Three push buttons sit at the end of a rental robot that is often bumped. They need a sunk panel behind a window in its white plastic cover.

- Cover: 2.5 mm thick round the window, curved in plan, inner face R745 at the window's middle height, leaning inward by 1.5 degrees going up.
- Window: 38 mm high, 88 mm long at the bottom and 110 at the top; seen from the front, the left end is upright and the right one slants. The middle button stands 46 mm from the upright end.
- Buttons: 19 mm threads, 23 mm bezels, 6 mm high; nuts 22 mm across flats, 3 mm thick.
- No button may reach the cover's outer face.
- 40 mm free behind the cover.
- Pressed by hand, seen by customers. 300 a year.

The panel has to fit a face that is curved and leaning, and only 300 are needed, so I print it in PA12 powder without a tool. It is painted to match the cover.

Its floor lies 7.5 mm behind the cover's outer face, so the 6 mm buttons end 0.7 to 1.5 mm inside the curved face. The floor is 4 mm thick, with three 19.6 mm holes at 27 mm pitch. That leaves 4 mm between bezels and 1.6 mm between the corners of the nuts. The holes are 0.6 mm wider than the 19 mm threads, because powder printing holds ±0.3 mm and the paint takes another 0.1: the tightest hole ends at 19.2 mm. Drawn at 19.2 mm, it could end at 18.8 mm and refuse its thread. The widest, at 19.9 mm, is still covered by bezel and nut.

Round the window runs a rim 9 mm wide whose front follows the cover's inner face; it is the surface for the glue. The hollow widens toward the front and meets the window's edge almost flush, with the same slanted end, so that window and recess read as one shape.

The part in FreeCAD (millimetres):

```python
"""Button recess, seen from the front: x points right, y up and z out of the cover, which is called shell here.

The origin is on the middle button's axis, 1.5 in front of the cover's outer face: round the window the cover is sunk by 1.5.
So WALL is 4 where 2.5 is left, and POD_DEPTH is 9 for a floor 7.5 behind the outer face.
"""

import math
import FreeCAD as App
import Part
from FreeCAD import Vector

END_R = 750
SKIRT_Z = 60
WALL = 4
DRAFT = 1.5
POD_Z = 95
POD_WINDOW = (92, 38)
POD_DEPTH = 9
POD_T = 4
POD_RIM = 9
BUTTON_PITCH = 27
POD_SLANT = (42, 64)  # the right end slants: so far from the middle button's axis at the window's bottom, and at its top
MIDDLE_WINDOW = (230, 38)
BUTTON_HOLE = 19.6  # for a 19 thread: printing may take 0.3, and the paint 0.1


def rounded(points):
    """A polygon from (x, y, corner radius)."""
    corners = [Vector(x, y, 0) for x, y, r in points]
    arcs = []
    for i, (x, y, r) in enumerate(points):
        corner = corners[i]
        back = (corners[i - 1] - corner).normalize()
        ahead = (corners[(i + 1) % len(corners)] - corner).normalize()
        half = back.getAngle(ahead) / 2
        reach = r / math.tan(half)
        middle = corner + (back + ahead).normalize() * (r / math.sin(half) - r)
        arcs.append((corner + back * reach, middle, corner + ahead * reach))
    edges = []
    for i, arc in enumerate(arcs):
        edges.append(Part.LineSegment(arcs[i - 1][2], arc[0]).toShape())
        edges.append(Part.Arc(*arc).toShape())
    return Part.Wire(edges)


def lean(z):
    """How far the shell's drafted wall stands inside its skirt at that height."""
    return (z - SKIRT_Z) * math.tan(math.radians(DRAFT))


def recess_outline(s, grow=0, r=6, narrow=1):
    """The window's outline, grown by so much all round. With s = -1, as here, the right end slants; s = 1 mirrors it, and s = 0 is not used."""
    wide, high = (v / 2 + grow for v in (POD_WINDOW if s else MIDDLE_WINDOW))
    (below, above), slope = POD_SLANT, (POD_SLANT[1] - POD_SLANT[0]) / POD_WINDOW[1]
    inner = [(below + above) / 2 + grow * math.hypot(1, slope) + e * slope * high if s else wide for e in (-1, 1)]
    return rounded([((-s or 1) * narrow * x, y, r) for x, y in ((-wide, high), (-wide, -high), (inner[0], -high), (inner[1], high))])


def pod_room(t=0):
    """All that lies t inside the shell's inner face, as a recess sees it."""
    high = POD_WINDOW[1]
    inner = lambda y: END_R - WALL - t - lean(POD_Z + y)
    return Part.makeCone(inner(-high), inner(high), 2 * high, Vector(0, -high, lean(POD_Z) - END_R), Vector(0, 1, 0))


def pod_hollow(s, depth, t=0, floor_inset=3):
    """The hollow of a recess, with a wall of t round it."""
    outlines = [recess_outline(s, grow + t, 6 + t).translated(Vector(0, 0, z)) for z, grow in ((-depth - t, -floor_inset), (0, 2))]
    return Part.makeLoft(outlines, True)


BUTTON_SPOTS = [(k * BUTTON_PITCH, 0) for k in (-1, 0, 1)]
s = -1
spots = BUTTON_SPOTS
d = BUTTON_HOLE
depth = POD_DEPTH

part = Part.Face(recess_outline(s, POD_RIM, 10)).extrude(Vector(0, 0, depth + POD_T))
part.translate(Vector(0, 0, -depth - POD_T))
part = part.common(pod_room())
part = part.cut(pod_hollow(s, depth))
for x, y in spots:
    part = part.cut(Part.makeCylinder(d / 2, depth + POD_T + 1, Vector(x, y, -depth - POD_T - 1)))

result = part
Part.show(result)
```
